A network plug is locked by two cage flaps that spring into its sides. This part frees them when its rear end is pulled. Millimetres: y from the tip, x from the centreline, z from the cable's axis.
- Plug sides at x ±9.175. Channels to x 8.725, 5.7 high. Ahead of y 33.8, slots to x 7.825, 2.2 high, from y 29.2.
- Flap pockets to x 7.825, y 33.8 to 48.7. Flap edges rest at y 33.8 and must rise past x 8.825 within 2.4 of travel.
- Stop slots: x 7.7 to 8.4, y 41.5 to 46.4, 6.8 high.
- Two return springs, 2 across, at x ±6.9, bear from y 59.6 backwards; 2.7 to 6.3 N together.
- A soft grip is moulded on behind y 73, its middle at z 6.85, over a cable boot 14 wide and 5.7 above the axis.
- 30 N pull at z 10; 50,000 yearly.

One bent strip can do the lifting, stopping and pulling, so I stamp it from 0.4 mm stainless 304 in a progressive die, with inside bends of one thickness.

Each arm has a crest flush with the plug's side and a 22° ramp down to a dip 0.9 mm deep, where the flap rests. A 2.4 mm pull brings the crest to the flap's edge and lifts it to x 9.175, or 0.30 mm past the shoulder with 0.05 mm of play. The tip is tucked in.

Plates 6.6 mm high in the dips run in the stop slots. Lugs bent inward from windows in the arms take the springs. The window leaves the least metal: 30 N hooked 10 mm above the arms' middle gives about 110 MPa, even if the channels gave no support.

A bridge 6 mm long joins the arms over the boot. Its four 2.4 mm holes let the grip's plastic lock through.

CAD program (CadQuery, mm):

```python
"""QSFP release slider. Here z counts from the plug's underside, with the cable's axis at 4.25."""

from math import cos, radians, tan
import cadquery as cq

QSFP_WIDE = 18.35  # SFF-8661 module
JOINT_Z = 4.25  # the shells meet on the cable's axis
PLAY = 0.05
CHANNEL_DEEP = 0.45
STRIP_T, STRIP_R, ARM_HIGH, FINGER_HIGH = 0.4, 0.4, 5.5, 2
DIP_Y, DIP_DEEP, DIP_ANGLE, CREST_LONG = (33.7, 45), 0.9, 22, 1
PLATE_Y = (41.5, 44)
PLATE_HIGH = 6.6
LUG_Y, LUG_TIP_X, LUG_WINDOW_Y, LUG_WINDOW_HIGH = 59.2, 6.3, (58.3, 62.5), 3.2
BRIDGE_Y, BRIDGE_HOLE, BRIDGE_HOLE_X = (73, 79), 2.4, (-6, -2, 2, 6)
DIP_RUN = DIP_DEEP / tan(radians(DIP_ANGLE))
FINGER_Y = (DIP_Y[0] - DIP_RUN - CREST_LONG - DIP_DEEP, PLATE_Y[0])
TAB_Z = (10.3, 11.9)


def span(pair):
    return pair[1] - pair[0]


def mid(pair):
    return sum(pair) / 2


def strip(plane, points, t, r):
    """The section of a bent strip, from its middle line."""
    points = [cq.Vector(*p) for p in points]
    runs = [(b - a).normalized() for a, b in zip(points, points[1:])]
    radius = r + t / 2

    # points on the middle line, each with the strip's direction there
    line = [(points[0], runs[0])]
    for p, u, v in zip(points[1:], runs, runs[1:]):
        half = u.getAngle(v) / 2
        setback = radius * tan(half)
        inward = (v - u).normalized()
        line += [(p - u * setback, u),
                 (p + inward * (radius / cos(half) - radius), (u + v).normalized()),
                 (p + v * setback, v)]
    line.append((points[-1], runs[-1]))

    up = cq.Vector(0, 0, 1)
    left = [p + up.cross(d) * (t / 2) for p, d in line]
    right = [p - up.cross(d) * (t / 2) for p, d in line]

    section = plane.moveTo(right[0].x, right[0].y)
    for side in (left, right[::-1]):
        section = section.lineTo(side[0].x, side[0].y)
        for i in range(1, len(side) - 1, 3):
            start, middle, end = side[i:i + 3]
            section = (section.lineTo(start.x, start.y)
                       .threePointArc((middle.x, middle.y), (end.x, end.y)))
        section = section.lineTo(side[-1].x, side[-1].y)
    return section.close()


SLIDER_X, BRIDGE_Z = QSFP_WIDE / 2 - CHANNEL_DEEP + PLAY + STRIP_T / 2, mid(TAB_Z)
ARM_LINE = [(SLIDER_X - DIP_DEEP, FINGER_Y[0]), (SLIDER_X, FINGER_Y[0] + DIP_DEEP), (SLIDER_X, DIP_Y[0] - DIP_RUN),
            *[(SLIDER_X - DIP_DEEP, y) for y in DIP_Y],
            (SLIDER_X, DIP_Y[1] + DIP_DEEP), (SLIDER_X, LUG_Y + STRIP_T / 2), (LUG_TIP_X, LUG_Y + STRIP_T / 2)]
BRIDGE_LINE = [(-SLIDER_X, JOINT_Z), (-SLIDER_X, BRIDGE_Z), (SLIDER_X, BRIDGE_Z), (SLIDER_X, JOINT_Z)]

joint = cq.Workplane("XY", origin=(0, 0, JOINT_Z))
arm = [(SLIDER_X - DIP_DEEP, FINGER_Y[1]), *ARM_LINE[4:6], (SLIDER_X, BRIDGE_Y[1])]

# the arm keeps its full height from the stop plate to the bridge, for this length carries the pull
slider = strip(joint, arm, STRIP_T, STRIP_R).extrude(ARM_HIGH / 2, both=True)
window = (cq.Workplane("XY", origin=(SLIDER_X, mid(LUG_WINDOW_Y), JOINT_Z))
          .box(2 * STRIP_T, span(LUG_WINDOW_Y), LUG_WINDOW_HIGH))
slider = slider.cut(window)

joint = cq.Workplane("XY", origin=(0, 0, JOINT_Z))
finger = strip(joint, ARM_LINE, STRIP_T, STRIP_R).extrude(FINGER_HIGH / 2, both=True)
plate = (cq.Workplane("XY", origin=(SLIDER_X - DIP_DEEP, mid(PLATE_Y), JOINT_Z))
         .box(STRIP_T, span(PLATE_Y), PLATE_HIGH))
slider = slider.union(finger).union(plate)
slider = slider.union(slider.mirror("YZ"))

bridge = (strip(cq.Workplane("XZ", origin=(0, mid(BRIDGE_Y), 0)), BRIDGE_LINE, STRIP_T, STRIP_R)
          .extrude(span(BRIDGE_Y) / 2, both=True))
slider = slider.union(bridge)

# holes that key the moulded tab
holes = (cq.Workplane("XY", origin=(0, mid(BRIDGE_Y), BRIDGE_Z))
         .pushPoints([(x, 0) for x in BRIDGE_HOLE_X])
         .circle(BRIDGE_HOLE / 2)
         .extrude(STRIP_T, both=True))
result = slider.cut(holes)
```
